We need the rotor shaft for a small servo motor, 3,000 a year. It carries the magnet rotor and drives a gearbox at 3,150 rpm, with 0.91 N m at peak.

Positions are from the motor's front face, positive towards the gearbox:
- Gearbox hub: 9 mm H7 bore, clamped on from +4; its bore ends at +25.7.
- Front bearing 6001 (bore 12, inner ring 17.1 outside): −7 to +1.
- Rotor core, 14 mm H7 bore: −68 to −16.5. It is pushed on from the rear and needs a stop at its front.
- Rear bearing 608 (bore 8, inner ring 12.5 outside): −89 to −82, also from the rear.
- Encoder magnet's holder, 6 mm bore, 3.7 deep: its front face at −90, against a shoulder.

The core must not slip or need a key. Both bearings must come off with a puller.

Every seat steps down towards its own end, so each piece passes the others' seats freely. One 16 mm collar between −16.5 and −7 stops the core on one side and the front bearing on the other. It stays below the 17.1 mm inner ring, which leaves a puller an edge. Behind the core the shaft drops to 11 mm, below the rear ring's 12.5 mm.

The shaft is turned from both ends in 42CrMo4 as sold, and its working seats are ground. To run true to each other they are ground between centres, so both ends have a 60° centre hole with a 1 mm pilot and a 2.12 mm mouth. In a plain 90° cone the grinder's 60° centre would bear on its tip alone; here it seats on the cone, and the pilot keeps its tip clear. The core's seat is 14.035 mm for a press fit without a key. The bearing journals are 12.008 and 8.008 mm. The hub's end is 8.992 mm, so the hub slides on before it is clamped.

That end is the weakest section carrying torque: 16 × 910 / (π × 8.992³) = 6.4 MPa, so no hardening is needed. The rear stub is 5.96 mm and 3.4 mm long, and its shoulder at −90 locates the magnet's holder.

The model, in build123d:

```python
"""Motor shaft."""

import math
from build123d import *

SLIP = 0.04  # off the stub, for the bonded holder
PRESS = 0.035  # on a ground shaft in a reamed hub
K6 = 0.008  # on a bearing's journal; off the hub's end
LEAD = 0.5  # lead-in chamfer
EDGE = 0.3  # broken edge
CENTRE_HOLE = [(2.12, 0), (1, 0.97), (1, 2.2), (0, 2.5)]  # (diameter, depth): a 60 degree seat and its pilot, in both ends
B6001 = (12, 28, 8, 17.1)
B608 = (8, 22, 7, 12.5)
WAVE_H = 1.2
MOTOR_L = 87.7
PILOT_H = 3
FRONT_SEAT = 1
REAR_SEAT = -2.5
SHEET = 0.5
SHEETS = 100
STACK = SHEET * SHEETS
STACK_AT = -68
CORE_BORE = 14
CORE_RIM = 1.5
SHAFT_D, SHAFT_L = 9, 25  # the motor shaft's end
STUB_D = 6
HOLDER_L = 7
HOLDER_AT = -97
FRONT_BEARING_AT = FRONT_SEAT - B6001[2]
REAR_BEARING_AT = -MOTOR_L + REAR_SEAT + WAVE_H


def chamfered(contour):
    """The contour as plain (diameter, z) points, its chamfers worked out."""
    points = []
    for k, (d, z, *size) in enumerate(contour):
        if not size:
            points.append((d, z))
            continue
        for other in (contour[k - 1], contour[(k + 1) % len(contour)]):
            share = size[0] / math.hypot((other[0] - d) / 2, other[1] - z)
            points.append((d + (other[0] - d) * share, z + (other[1] - z) * share))
    return points


def half_section(contour):
    return Face(Wire.make_polygon([(d / 2, 0, z) for d, z in chamfered(contour)]))


SHAFT_END = HOLDER_AT + HOLDER_L - 3.4
CORE_END = STACK_AT + STACK
MOTOR_SHAFT = [
    (STUB_D - SLIP, SHAFT_END, EDGE), (STUB_D - SLIP, HOLDER_AT + HOLDER_L), (B608[0] + K6, HOLDER_AT + HOLDER_L, EDGE), (B608[0] + K6, REAR_BEARING_AT + B608[2]),
    (11, REAR_BEARING_AT + B608[2], EDGE), (11, STACK_AT - CORE_RIM), (CORE_BORE + PRESS, STACK_AT - CORE_RIM, LEAD), (CORE_BORE + PRESS, CORE_END + CORE_RIM), (16, CORE_END + CORE_RIM, EDGE),
    (16, FRONT_BEARING_AT, EDGE), (B6001[0] + K6, FRONT_BEARING_AT), (B6001[0] + K6, PILOT_H - 0.5, LEAD), (SHAFT_D - K6, PILOT_H - 0.5), (SHAFT_D - K6, SHAFT_L, LEAD),
    *[(d, SHAFT_L - depth) for d, depth in CENTRE_HOLE], *[(d, SHAFT_END + depth) for d, depth in CENTRE_HOLE[::-1]]]

with BuildPart() as shaft:
    revolve(half_section(MOTOR_SHAFT), Axis.Z)

result = shaft.part
```
